Inside a buoy's round steel shell, of inner radius 452 mm, a flat battery tray lies 310 mm below the sphere's centre and needs a support along each side. Taking x along the support and y across, from the buoy's axis, each carries a battery 302 mm long, centred at x = 0, y = 175 mm, and two M8 tie rods at x = ±195, y = 175 mm, which screw into weld nuts with 10.4 mm collars on its underside. In a seaway the battery presses with about 800 N, a rubber pad on top of it adds 1.3 kN, and each rod pulls up with 7.5 kN against a post that stands round it on the tray; 200 a year go into shells where battery fumes and damp are possible.

The shell curves both ways here, so a straight bar would touch it only at points. I cut the ends to the sphere instead: a 4 mm sheet of 316, lasered to shape and bent once, gives an angle that drops into place and can be welded to the shell.

The top leg is 50 mm wide and runs from y = 150 to 200 mm, so the rods' 10.5 mm holes lie on its middle line. The web hangs 55 mm down. Near the bend the piece is 564 mm long. With 2.1 kN over the battery's 302 mm, 2100 x (2 x 564 - 302) / 8 = 217 N m, and the web alone, at 2017 mm³, sees 108 MPa before the rods' pull eases it.

The web's ends follow the shell with about 0.1 mm to spare at their nearest edge. The top leg tapers to x = ±250 mm at its outer edge, where the shell closes in, and ends 3.6 mm clear of it.

CAD program (CadQuery, mm):

```python
"""Bearer."""

import math
import cadquery as cq

HULL_R, HULL_WALL = 455, 3
HULL_DROP = 25  # the sphere's centre lies this far under the deck
TRAY_Z = -335
TIE_X = 195
TIE_Y = 175
BEARER_T, BEARER_BEND, BEARER_W, BEARER_H, BEARER_TIP = 4, 4, 50, 55, 250
BEARER_Y = TIE_Y - BEARER_W / 2
WELD_NUT_HOLE = 10.5


def seat(radius, rim):
    """How far from a sphere's centre a flat ring of that radius lies on it."""
    return math.sqrt(radius ** 2 - rim ** 2)


def bent_corner(plane, leg, height, thickness, radius):
    """The section of a bend: outer corner at the origin, one leg along -x, the other up."""
    bend = radius + thickness
    return (
        cq.Workplane(plane)
        .moveTo(-leg, 0)
        .lineTo(-bend, 0)
        .tangentArcPoint((0, bend), relative=False)
        .lineTo(0, height)
        .lineTo(-thickness, height)
        .lineTo(-thickness, bend)
        .tangentArcPoint((-bend, thickness), relative=False)
        .lineTo(-leg, thickness)
        .close()
    )


def bearer_reach(y):
    """The radius of the hull at a web that stands at y, and half the length that is left at its bend."""
    arc = seat(HULL_R - HULL_WALL, max(abs(y), abs(y + BEARER_T))) - 0.1
    return arc, seat(arc, TRAY_Z + HULL_DROP - BEARER_T - BEARER_BEND)


def bearer_angle(y):
    """An angle with its web at y, whose ends follow the hull; origin on the top face, over the web's back."""
    arc, end = bearer_reach(y)
    plane = cq.Plane((0, 0, 0), (0, -1, 0), (1, 0, 0))
    hull = (
        cq.Workplane("XZ")
        .center(0, -HULL_DROP - TRAY_Z)
        .circle(arc)
        .extrude(BEARER_W, both=True)
    )
    return (
        bent_corner(plane, BEARER_W, BEARER_H, BEARER_T, BEARER_BEND)
        .extrude(end, both=True)
        .intersect(hull)
    )


zone, end = BEARER_T + BEARER_BEND, bearer_reach(BEARER_Y)[1]
corners = (
    cq.Workplane("XY")
    .polyline([(end, zone), (end, BEARER_W), (BEARER_TIP, BEARER_W)])
    .close()
    .extrude(-BEARER_T)
    .mirror("YZ", union=True)
)
bearer = (
    bearer_angle(BEARER_Y)
    .cut(corners)
    .copyWorkplane(cq.Workplane("XY"))
    .pushPoints([(TIE_X, BEARER_W / 2), (-TIE_X, BEARER_W / 2)])
    .hole(WELD_NUT_HOLE)
)

result = bearer
```
